Two of these arms carry the lid of a pool robot, which swings 100° about a 4 mm pin lying just under the shell's roof. From the pin's axis (y rear, z up), the closed lid offers a flat seat at z = −1, with holes for 2.9 mm screws at y = 60 and 88. The arm passes the roof in a slot 4.7 mm wide, from y = −12 to 52. It comes in from above, already screwed to the lid, so the slot opens out to 14.6 mm from y = −29.6 to −10, and to 12.6 mm or more from y = 47.5 to 97, round the lid's seat. Ribs of the shell on both sides of this slot, with lower edges at z = −9 near y = 42, must stop the open lid. One arm then takes 20 N at 232 mm from the pin. It lives in chlorinated water, and 60,000 are needed a year.

The lid's seat lies behind the pin, and the roof lies between them once the lid turns. An arc centred on the pin solves this: between radii of 38 and 50 mm it crosses the roof at the same place at every angle. A spoke joins it to the pin, and lies in the slot when the lid is open.

The stop takes 20 N x 232 mm / 42 mm = 110 N. Lugs on both sides of the plate, 7 mm out from its middle, meet the ribs, so the plate isn't twisted. The 12 x 4.4 mm arc sees 4,640 / 106 = 44 MPa. That is too much for a plain plastic over years, but under half the strength of damp PA6-GF30.

The foot is 11.4 mm wide and hollowed to a channel, which keeps walls even and makes room for the screw heads. The arm is injection moulded flat, with one slide for the channel and its holes.

The model, in CadQuery:

```python
"""Hinge arm. A gooseneck about the hinge pin, which is the x axis, with a channel for its foot."""

import math
import cadquery as cq

LEAST_DRAFT = 0.55
SMALL, LARGE = 2.9, 3.5  # thread-forming screws
CLEAR = {SMALL: 3.3, LARGE: 3.9}
HINGE_Y = -52
HINGE_Z = 207
LID_OPEN = 100
ARM, ARM_IN, ARM_OUT, ARM_FOOT_Z, ARM_SCREWS = 4.4, 38, 50, 206, (8, 36)
ARM_FOOT, LUG_HALF, LUG_AT, STOP_Z = 11.4, 7, 42, 198  # the lugs of an arm meet ribs of the shell when the lid is open

foot, (first, last), stop = ARM_FOOT_Z - HINGE_Z, (y - HINGE_Y for y in ARM_SCREWS), STOP_Z - HINGE_Z

# the spoke, as it lies when the lid is open
spoke = (
    cq.Workplane("YZ")
    .polyline([(0, 4.3), (0, -4.3), (LUG_AT - 5, stop - 6), (60, stop - 6), (60, 4.3)])
    .close()
    .extrude(ARM / 2, both=True)
    .rotate((0, 0, 0), (1, 0, 0), -LID_OPEN)
    .intersect(cq.Workplane("YZ").circle(ARM_OUT).extrude(ARM, both=True))
    .union(cq.Workplane("YZ").circle(4.6).extrude(ARM / 2, both=True))
    .cut(cq.Workplane("YZ").circle(2.1).extrude(ARM, both=True))
)

sector = (
    cq.Workplane("YZ")
    .polyline([(0, foot), (-60 * math.tan(math.radians(LID_OPEN - 90)), -60), (60, -60), (60, foot)])
    .close()
    .extrude(ARM, both=True)
)
neck = cq.Workplane("YZ").circle(ARM_OUT).circle(ARM_IN).extrude(ARM / 2, both=True).intersect(sector)
gusset = (
    cq.Workplane("YZ")
    .polyline([(ARM_OUT - 2, foot), (ARM_OUT - 6, foot - 21), (ARM_OUT + 4, foot - 12), (ARM_OUT + 4, foot)])
    .close()
    .extrude(ARM / 2, both=True)
)

lug = (
    cq.Workplane("YZ")
    .center(LUG_AT, stop - 4.2 / 2)
    .rect(8, 4.2)
    .extrude(LUG_HALF, taper=LEAST_DRAFT)
    .rotate((0, 0, 0), (1, 0, 0), -LID_OPEN)
)

channel = (
    cq.Workplane("YZ")
    .polyline([
        (ARM_OUT + 1, foot),
        (ARM_OUT + 1, foot - 12),
        (first + 4, foot - 12),
        (last + 6, foot - 5),
        (last + 6, foot),
    ])
    .close()
    .extrude(ARM_FOOT / 2, both=True)
)
# the pocket widens toward its mouth, at the underside of the foot
y0, y1 = first - 4.5, last + 3.8
pocket = (
    cq.Workplane("YX", origin=(0, (y0 + y1) / 2, foot - 3))
    .placeSketch(cq.Sketch().rect(y1 - y0, 6.4).vertices().fillet(3))
    .extrude(10, taper=-0.6)
)
screws = (
    cq.Workplane("XY", origin=(0, 0, foot - 4))
    .pushPoints([(0, first), (0, last)])
    .circle(CLEAR[SMALL] / 2)
    .extrude(5)
)

result = (
    spoke.union(neck)
    .union(gusset)
    .union(lug)
    .union(lug.mirror("YZ"))
    .union(channel)
    .cut(pocket)
    .cut(screws)
)
```
